We need the cross wall that closes each end of a tote robot's welded steel chassis and passes the castor loads into it. Measure x from the centreline, y from the drive axle, z from the floor.

The floor sheet's top is at z 32; it is 570 mm wide and ends at y 559. Two inner side plates end at y 555, x 280 to 285, up to z 230. Two outer side plates have their inner faces at x 403.5 and their lower edges at z 68. An 8 mm castor shelf starts at y 559, z 128 to 136; it is also welded to the outer side plates, which run on past the wall. Its castors, at x 310, y 665, carry up to 2.4 kN each and sweep a 90 mm radius below the shelf. Bumper struts push at x 200, z 35 to 55.

At one end a cover lies at z 230, with M5 screws at x 305, y 582; at the other, M5 posts for a higher cover stand on the same spots. Cables cross at z 155 to 195. Dry hall; 600 a year.

The wall has to join five plates, take a push low down and, together with the outer plates, the castor shelf's load at mid-height, and still let cables through. One laser-cut blank of 4 mm S235 with a single bend does it.

It is 807 mm wide, to fit between the outer plates, and 198 mm high. The top is folded outward into a 42 mm lip. The lip stiffens the upper edge and gives the cover a seat, and its 4 mm hold five turns of an M5 thread, so no nuts are needed.

Six windows lighten the wall. The upper ones, z 152 to 198, pass the cables. Between z 110 and 152 the sheet stays whole, because the castor shelf is welded there. Below z 55 a 23 mm band stays whole for the struts. Outboard of x 285 the wall stops at z 68, since the floor sheet ends there and the outer plates begin at that height. The wall itself ends at y 559, 16 mm clear of the castors' sweep.

The model, in CadQuery:

```python
"""Bulkhead."""

import cadquery as cq

SIDES = (-1, 1)  # left, right
HALF_WIDTH = 410
SKIN, DECK_T = 1.5, 2
GROUND_GAP = 30
SKIRT_TOP = 232
PAN_T = 2
BULK_T = 4
WEB_T = 5
PAN_TOP = GROUND_GAP + PAN_T
FRAME_TOP = SKIRT_TOP - DECK_T
WEB_X = (280, 280 + WEB_T)
RIM_X = (HALF_WIDTH - SKIN - WEB_T, HALF_WIDTH - SKIN)
RIM_BOTTOM = 68
BULK_Y, BULK_LIP = (555, 555 + BULK_T), 597


def windows(r, *boxes):
    """Cutters through the wall, mirrored left and right, with corners of radius r."""
    cutters = cq.Workplane("XZ", origin=(0, BULK_Y[1], 0))
    for x, z in boxes:
        places = [(s * sum(x) / 2, sum(z) / 2) for s in SIDES]
        cutters = cutters.pushPoints(places).rect(x[1] - x[0], z[1] - z[0]).extrude(BULK_T)
    return cutters.edges("|Y").fillet(r) if r else cutters


DECK_X, DECK_HOLE_Y = 305, 582

# A folded strip, with an inside bend radius equal to its thickness
wall = (
    cq.Workplane("YZ")
    .polyline([
        (BULK_LIP, FRAME_TOP),
        (BULK_Y[0], FRAME_TOP),
        (BULK_Y[0], PAN_TOP),
        (BULK_Y[1], PAN_TOP),
        (BULK_Y[1], FRAME_TOP - BULK_T),
        (BULK_LIP, FRAME_TOP - BULK_T),
    ])
    .close()
    .extrude(RIM_X[0], both=True)
    .edges(cq.selectors.NearestToPointSelector((0, BULK_Y[0], FRAME_TOP)))
    .fillet(2 * BULK_T)
    .edges(cq.selectors.NearestToPointSelector((0, BULK_Y[1], FRAME_TOP - BULK_T)))
    .fillet(BULK_T)
)

deck_holes = (
    cq.Workplane("XY", origin=(0, 0, FRAME_TOP))
    .pushPoints([(s * DECK_X, DECK_HOLE_Y) for s in SIDES])
    .circle(5 / 2)
    .extrude(-BULK_T)
)

result = (
    wall
    .cut(windows(0, ((WEB_X[1], HALF_WIDTH), (0, RIM_BOTTOM))))
    .cut(windows(15, ((25, 250), (55, 110)), ((25, 250), (152, 198)), ((305, 380), (152, 198))))
    .cut(deck_holes)
)
```
